- Backs up four small circuit boards that stand upright in a soldering fixture, so that the iron can't push them over.
- Datum: top of the fixture plate, middle of the row; x along the row.
- The boards are 31 mm wide, centred at x ±18 and ±54. The rest's front has to stand right behind them.
- The plate has a groove 8.04 wide, 2 deep and 150 long for it, with M3 clearance holes from below at x ±36.
- On each board's back a pin header overhangs from 16 mm above the plate.
- The iron, at up to 450 °C, works on pins 22.5 mm above the plate and pushes back with up to 5 N.
- Wanted: 20 a year.

This piece touches the boards close to a hot iron, so it should neither draw heat from the joint nor scratch or short the tracks. Phenolic laminate does that and holds a thread. A strip is milled to size and tapped.

It is 8 mm thick to fit the groove with 0.04 mm of play, which sets it straight without pins. The length of 142 mm passes the outermost boards by 1.5 mm at each end.

Of its 14 mm height, 2 sit in the groove and 12 stand behind the boards. That supports them as high as possible while keeping 4 mm below the headers. A 5 N push at 22.5 mm becomes 5 x 22.5 / 12 = 9.4 N at the top edge, which two M3 screws from below hold easily. The threads run right through, so the tap needs no blind depth.

CAD program (CadQuery, mm):

```python
"""Board rest. Origin: middle of its underside, 2 below the top of the fixture plate and 4.92 behind the middle of the boards' thickness; x along the row."""

import cadquery as cq

module_pitch = 36
board_rest = (142, 8, 14)
rest_screw_d = 3

rest = (
    cq.Workplane("XY")
    .box(*board_rest, centered=(True, True, False))
    .faces(">Z")
    .workplane()
    .pushPoints([(-module_pitch, 0), (module_pitch, 0)])
    .hole(rest_screw_d)
)

result = rest
```
